- Load deck of a mobile robot: it passes the weight of a loaded rack to four pillars.
- Datum: centre of its underside, mm.
- Below: pillars, M6 screws from above, at (±112, ±164).
- Above: rack frame on 20 mm round spacers, M6 bolts from above at (±188, ±80); a hanging plate, M6 at (±66, 172); four plain spacers at (±176, ±195).
- A plastic lid covers it, 442 square inside, with its ceiling at z 8, held by M4 screws at (±130, 0).
- Load: 290 N down, with up to 45 N m of tipping about the lengthwise axis.
- Below it, a scanner's head reaches up to z −38 and looks out at z −48.
- Dry indoor use; 300 a year.

The rack's bolts lie 76 mm outside the pillars, so the deck works as a plate that overhangs on both sides. Half of 290 N is 145 N, and tipping adds 45/0.376 = 120 N on one side. That makes 265 N × 76 mm = 20 N m. If only a 100 mm strip at each of the two pillars carries it, 4 mm sheet sees 20,000/533 = 38 MPa. 5052-H32 takes that easily.

A flat plate therefore does without ribs or folds, and the laser makes it in one step. The size, 424 mm square, holds the outermost spacers and leaves 9 mm to the lid all round.

Four openings of 70 × 110 mm near the middle, away from the pillars and bolts, save about 0.3 kg. The six M6 bolts enter nuts pressed in from below, which hang only 4 mm under the plate, out of the scanner's view. Two pressed-in standoffs reach up to the lid's ceiling for its screws.

The part in CadQuery (millimetres):

```python
"""Deck."""

import cadquery as cq

SIDES = (-1, 1)
CORNERS = [(a, b) for a in SIDES for b in SIDES]
CLEAR = {2.5: 2.9, 3: 3.4, 4: 4.5, 5: 5.5, 6: 6.6}
CLINCH = {4: (5.4, 7.9, 2), 5: (6.4, 8.7, 2), 6: (8.7, 11, 4)}  # shank, body, height
STANDOFF_D = {2.5: 4.2, 3: 4.2, 4: 7.1}
LID_SCREWS = [(a * 130, 0) for a in SIDES]
PILLARS = [(a * 112, b * 164) for a, b in CORNERS]
DECK = 424
DECK_T = 4
DECK_BOLT_X, DECK_BOLT_Y = 188, 80
DECK_BOLTS = [(a * DECK_BOLT_X, b * DECK_BOLT_Y) for a, b in CORNERS]
REAR_BOLTS = [(a * 66, 172) for a in SIDES]

windows = (
    cq.Workplane("XY")
    .rarray(100, 140, 2, 2)
    .rect(70, 110)
    .extrude(DECK_T)
    .edges("|Z")
    .fillet(15)
)

deck = (
    cq.Workplane("XY")
    .rect(DECK, DECK)
    .extrude(DECK_T)
    .edges("|Z")
    .fillet(15)
    .cut(windows)
    .faces(">Z")
    .workplane(origin=(0, 0, 0))
    .pushPoints(PILLARS)
    .hole(CLEAR[6])
    .pushPoints(DECK_BOLTS + REAR_BOLTS)
    .hole(CLINCH[6][0])
    .pushPoints(LID_SCREWS)
    .hole(STANDOFF_D[4])
)

result = deck
```
